A charcoal drawer and, below it, an ash tray slide out of the back of a pizza oven's fire box. A pair of guides, one each side, steers both. Measure from the box's floor and its centreline.

Requirements:
- Ash tray: 352 mm wide, on the floor's own runners, its rim up to 19 mm high. Keep it from wandering sideways.
- Drawer: 380 mm wide, flat underside 31 mm above the floor. Carry it and allow about 2 mm a side.
- Ears on the drawer's front pass 46 mm above the floor, out to 215 mm from the centreline. Stay below them.
- Box: side walls 225 mm from the centreline; floor 155 mm long; 1 mm sheet, to which the guide is fixed for good.
- Load: up to 55 N on each guide's rear end, with the drawer pulled 110 mm out.
- Hot, with falling ash. 100,000 a year.

One folded strip can steer both trays. Its web stands with its inner face 177 mm from the centreline, 1 mm clear of the ash tray. At 31 mm it turns outward into a ledge under the drawer, and then up into a lip whose inner face is at 192 mm, 2 mm clear of the drawer's side. The lip is 12 mm high and ends 43 mm above the floor, so the ears pass 3 mm over it.

The drawer rests beside the web, which takes the load straight down to the floor. The foot is 34.5 mm wide and runs 18.5 mm out past the lip, so a spot-welding electrode can come down on it from above.

The length is 146 mm, nearly the whole floor, because the further back the guide reaches, the longer it supports a drawer that is being pulled out.

It is 1 mm DC01 with stove paint. At 100,000 a year a progressive die makes it, and the section is the same along its whole length, so it serves both sides.

CAD program (FreeCAD, mm):

```python
"""Tray guide.

x = 0 is the middle of the web's sheet, 177.5 mm from the box's centreline; z = 0 is the box's floor.
"""

import FreeCAD as App
import Part
from FreeCAD import Vector

BASE_T = 1.0
GUIDE_L = 146
GUIDE_H = 31
GUIDE_FOOT = 34
GUIDE_LEDGE = 15
GUIDE_LIP = 12

HALF_T = BASE_T / 2
R_IN = BASE_T  # inside of a bend
R_OUT = R_IN + BASE_T  # outside of a bend


def fillet_bends(shape, radius, corners):
    """Round the edges along y that pass through the (x, z) corners."""
    points = [Vector(x, 0, z) for x, z in corners]
    edges = [e for e in shape.Edges if any(e.CenterOfMass.isEqual(p, 1e-4) for p in points)]
    return shape.makeFillet(radius, edges)


# Its web guides the ash tray, its ledge and lip the drawer
profile = [
    (GUIDE_FOOT, 0),
    (-HALF_T, 0),
    (-HALF_T, GUIDE_H),
    (GUIDE_LEDGE - HALF_T, GUIDE_H),
    (GUIDE_LEDGE - HALF_T, GUIDE_H + GUIDE_LIP),
    (GUIDE_LEDGE + HALF_T, GUIDE_H + GUIDE_LIP),
    (GUIDE_LEDGE + HALF_T, GUIDE_H - BASE_T),
    (HALF_T, GUIDE_H - BASE_T),
    (HALF_T, BASE_T),
    (GUIDE_FOOT, BASE_T),
]
points = [Vector(x, -GUIDE_L / 2, z) for x, z in profile]
guide = Part.Face(Part.makePolygon(points + points[:1])).extrude(Vector(0, GUIDE_L, 0))

guide = fillet_bends(guide, R_OUT, [profile[1], profile[2], profile[6]])
result = fillet_bends(guide, R_IN, [profile[3], profile[7], profile[8]])

Part.show(result)
```
